A soft silicone hose, 12 mm bore and 16 mm outside, carries stiff paste from a hand feeder to a conveyor. Both of its ends need the same screwed connector.

Datum: the sealing face. Both sockets are threaded M12 × 1. One is in a plastic block, 10 mm deep, at the bottom of a well 24 mm wide and 12 mm deep, open to one side for the pincers that close the hose's clamp; the other is in aluminium, 11 mm deep, and leads on into a 9 mm passage. The plastic block is screwed onto a plate, which has a slot 20 mm wide under the well for the hose. A sealing ring 12 × 15.5 × 1.5 mm lies under the connector. The hose is held by an ear clamp with a 5 mm band.

Paste with a yield stress of 300 Pa must pass with little hand force, so keep the passage as wide as you can. Pressure can reach 0.13 MPa. The connector is unscrewed for cleaning. 10 a year.

The passage decides the rest. An M12 × 1 thread with a 10.6 mm relief behind it leaves room for a 9 mm bore and a wall of 0.8 mm. That thin a wall has to stand tightening again and again, so I choose stainless steel, in the free-cutting grade 303. It also cleans well. The piece is turned from bar, and the hexagon is milled.

The thread is 11 mm long. With the 1.5 mm ring under the face, 9.5 mm of it enters, so it does not stand proud of the plastic block's 10 mm floor.

The hexagon is 15 mm across flats and 4 mm high, and a deep socket fits over it in the 24 mm well once the hose is off and the block is unscrewed from its plate: the socket is about 21 mm outside and does not pass the plate's 20 mm slot. The hose is 16 mm outside and does not go into the socket, so for each cleaning the ear clamp is cut and the hose pulled off first, and a new clamp is fitted afterwards.

The barb's tip is 11 mm, so the 12 mm hose starts easily. It widens to 13.6 mm, then drops to a 12.5 mm neck 6 mm long, where the 5 mm clamp band sits behind the barb. At 0.13 MPa the hose is pushed off with only about 15 N.

The model, in build123d:

```python
"""Nipple. Its thread points down from z = 0, and its barb up."""

from build123d import *

INLET_D = 9
NIPPLE_M = 12
NIPPLE_THREAD = 11
NIPPLE_AF = 15
NIPPLE_HEX = 4
NIPPLE_RELIEF_D = 10.6
NIPPLE_RELIEF_W = 2
NIPPLE_BARB = 12
BARB_D = 13.6
BARB_NECK_D = 12.5
BARB_TIP_D = 11
BARB_CONE = 5


def section(*corners):
    """Half a turned section in the XZ plane from (r, z) or (r, z, fillet) corners."""
    with BuildSketch() as s:
        Polygon(*[c[:2] for c in corners], align=None)
        for r, z, radius in (c for c in corners if len(c) == 3):
            fillet(s.vertices().sort_by_distance((r, z, 0))[0], radius)
    return Plane.XZ * s.sketch.face()


def nipple_hexagon():
    with BuildSketch() as s:
        RegularPolygon(NIPPLE_AF / 2, 6, major_radius=False)
    return s.face()


m, barb, tip = NIPPLE_M / 2, BARB_D / 2, NIPPLE_HEX + NIPPLE_BARB
with BuildPart() as p:
    revolve(section((0, -NIPPLE_THREAD), (m - 0.6, -NIPPLE_THREAD), (m, 0.6 - NIPPLE_THREAD), (m, -NIPPLE_RELIEF_W), (NIPPLE_RELIEF_D / 2, -NIPPLE_RELIEF_W),
                    (NIPPLE_RELIEF_D / 2, 0), (BARB_NECK_D / 2, 0), (BARB_NECK_D / 2, tip - BARB_CONE - 1), (barb, tip - BARB_CONE), (BARB_TIP_D / 2, tip), (0, tip)), Axis.Z)
    extrude(nipple_hexagon(), NIPPLE_HEX)
    Hole(INLET_D / 2)

result = p.part
```
